This is the body of a microscope condenser, 2,000 a year, hung in a carrier fork by its shoulder. Heights are from that shoulder, angles anticlockwise from above: the fork takes a 46 mm neck, 8.5 mm long, clamped on a 45° flank narrowing to 43.6 mm and ending at −1 mm, with an M3 key screw at −5.5 mm, 180°. A polarizer's 35.9 mm journal runs up to 2.6 mm, where its 38.6 x 4 mm flange rests, clamped by an M3 screw at 40°; a 40.9 mm iris base sits at 7 mm, held by M1.6 screws at 9.6 mm, 171° and 180°; a friction leaf 20 x 1.6 x 0.4 mm bears at 22° on the iris actuator's 40.9 mm rim, from 15.3 to 17.3 mm, which bows it by 0.4 mm; and a 55 mm cover closes it at 18.7 mm with M2.5 screws on a 46.5 mm circle at 82°, 202° and 322°. Iris marks: 214, 230, 252, 271, 287, 300°. Polarizer's index: −7.5 mm, 352°.

Everything round shares one axis, so I turn the housing from aluminium 6061-T6 tube and cut bores and registers in one chucking. Black anodising suits the light path.

The bore steps upward from 36 to 39 to 41 mm. The first step carries the polarizer's flange and the second the iris base, and both pieces above drop in from the top. These heights are held to 0.025 mm because they set the running play.

The body is 55 mm across, like the cover. That leaves 7 mm of wall round the 41 mm bore, enough for the M2.5 holes with 1.5 mm of metal inside them. The leaf's recess is a 25 mm circle cut 2 mm high into the bore. The leaf rests on its ends there and can bow, and 2 mm of wall remains behind it.

The iris marks are grooves 0.15 mm deep that run out at the top edge, so a cutter reaches them from above. A drilled dot on the neck serves as the polarizer's index.

The model, in OpenSCAD:

```openscad
// Housing. z = 0 is the lower end of the neck, 8.5 mm under the shoulder.
// The heights named _Z, except DOVETAIL_Z, count from the polarizer's underside, 6.5 mm lower still.

$fn = 96;

FRONT = -98;  // bearing of the middle of the iris lever's travel, from +x
EDGE = 0.3;  // broken edges and lead-ins
PLAY = 0.08;
END_PLAY = 0.1;
ACTUATOR_END_PLAY = 0.2;
TICK_CUTTER = 1;  // ticks are 0.7 wide
TICK_DEPTH = 0.15;
DIAL_H = 6.4;
JOURNAL_D = 36;
NUT_Z = 17.6;
NUT_ROOM_D = 39;
BODY_D = 55;
HOUSING_H = 27.2;
NECK_D = 46;
NECK_H = 8.5;
DOVETAIL_D = 43.6;  // the carrier's clamp bears on its 45 degree flank and draws the shoulder down
DOVETAIL_ROOT = 1;
KEY_ANGLE = 180;
KEY_Z = 9.5;
IRIS_BORE = 41;
IRIS_DEPTH = 11.7;
IRIS_TICKS = [0, 16, 38, 57, 73, 86];  // open, NA 0.83, 0.6, 0.4, 0.26; the last is 0.07 with the top lens out
IRIS_TICK_L = 2.8;
SCREW_CIRCLE = 46.5;  // three M2.5
SCREW_START = FRONT + 60;
SCREW_DEPTH = 6;
SIDE_SCREWS = [171, 180];  // two M1.6
SIDE_SCREW_Z = 24.6;
SIDE_RELIEF_D = 1.7;
SIDE_RELIEF_L = 3.5;
LOCK_ANGLE = 40;
LOCK_Z = 19.6;
INDEX_ANGLE = FRONT + 90;
INDEX_D = 1;
INDEX_Z = 7.5;
INDEX_DEPTH = 0.4;
LIP_H = 1.2;
ACTUATOR_RIM = 2;
LEAF_L = 20;
LEAF_T = 0.4;
LEAF_PRESS = 0.4;
LEAF_ANGLE = FRONT + 120;
RECESS_D = 25;
LEVER_W = 4;
TRAVEL = 88;

NECK_Z = DIAL_H + END_PLAY;
SEAM_Z = NECK_Z + HOUSING_H;
ACTUATOR_Z = SEAM_Z - LIP_H - ACTUATOR_END_PLAY - ACTUATOR_RIM;
DOVETAIL_Z = NECK_H - DOVETAIL_ROOT - (NECK_D - DOVETAIL_D) / 2;
TICK_START = FRONT - TRAVEL / 2 - LEVER_W / BODY_D * 180 / PI;  // read at the lever's left edge
LEAF_R = (IRIS_BORE - PLAY) / 2 - LEAF_PRESS;
RECESS_R = LEAF_R + LEAF_T - sqrt(pow(RECESS_D, 2) - pow(LEAF_L, 2)) / 2;

eps = 0.01;

// The radius at which the cutter stands that grooves a cylinder.
function tick_circle(d) = (d + TICK_CUTTER) / 2 - TICK_DEPTH;

module polar(r, angle, z = 0) {
    rotate([0, 0, angle]) translate([r, 0, z]) children();
}

// A place on a cylinder, with its z pointing outward.
module radial(r, angle, z) {
    polar(r, angle, z) rotate([0, 90, 0]) children();
}

// A hole that goes down from z = 0.
module hole(d, depth) {
    translate([0, 0, -depth]) cylinder(d = d, h = depth + eps);
}

module body() {
    rotate_extrude($fn = 360)
        polygon([
            [JOURNAL_D / 2 + EDGE, 0],
            [NECK_D / 2 - EDGE / 2, 0],
            [NECK_D / 2, EDGE / 2],
            [NECK_D / 2, DOVETAIL_Z],
            [DOVETAIL_D / 2, NECK_H - DOVETAIL_ROOT],
            [DOVETAIL_D / 2, NECK_H],
            [BODY_D / 2 - EDGE, NECK_H],
            [BODY_D / 2, NECK_H + EDGE],
            [BODY_D / 2, HOUSING_H - EDGE / 2],
            [BODY_D / 2 - EDGE / 2, HOUSING_H],
            [IRIS_BORE / 2 + EDGE, HOUSING_H],
            [IRIS_BORE / 2, HOUSING_H - EDGE],
            [IRIS_BORE / 2, HOUSING_H - IRIS_DEPTH],
            [NUT_ROOM_D / 2, HOUSING_H - IRIS_DEPTH],
            [NUT_ROOM_D / 2, NUT_Z - NECK_Z],
            [JOURNAL_D / 2, NUT_Z - NECK_Z],
            [JOURNAL_D / 2, EDGE]
        ]);
}

difference() {
    body();

    // recess for the friction leaf
    polar(RECESS_R, LEAF_ANGLE, ACTUATOR_Z - NECK_Z)
        cylinder(d = RECESS_D, h = ACTUATOR_RIM, $fn = 192);

    for (i = [0:2])
        polar(SCREW_CIRCLE / 2, SCREW_START + i * 120, HOUSING_H)
            hole(2.5, SCREW_DEPTH);

    for (a = IRIS_TICKS)
        polar(tick_circle(BODY_D), TICK_START + a, HOUSING_H)
            hole(TICK_CUTTER, IRIS_TICK_L);

    for (a = SIDE_SCREWS)
        radial(BODY_D / 2, a, SIDE_SCREW_Z - NECK_Z) {
            hole(1.6, BODY_D / 4);
            hole(SIDE_RELIEF_D, SIDE_RELIEF_L);
        }

    radial(NECK_D / 2, KEY_ANGLE, KEY_Z - NECK_Z) hole(3, BODY_D / 4);
    radial(BODY_D / 2, LOCK_ANGLE, LOCK_Z - NECK_Z) hole(3, BODY_D / 4);

    // index of the polarizer's scale
    radial(NECK_D / 2, INDEX_ANGLE, INDEX_Z - NECK_Z) hole(INDEX_D, INDEX_DEPTH);
}
```
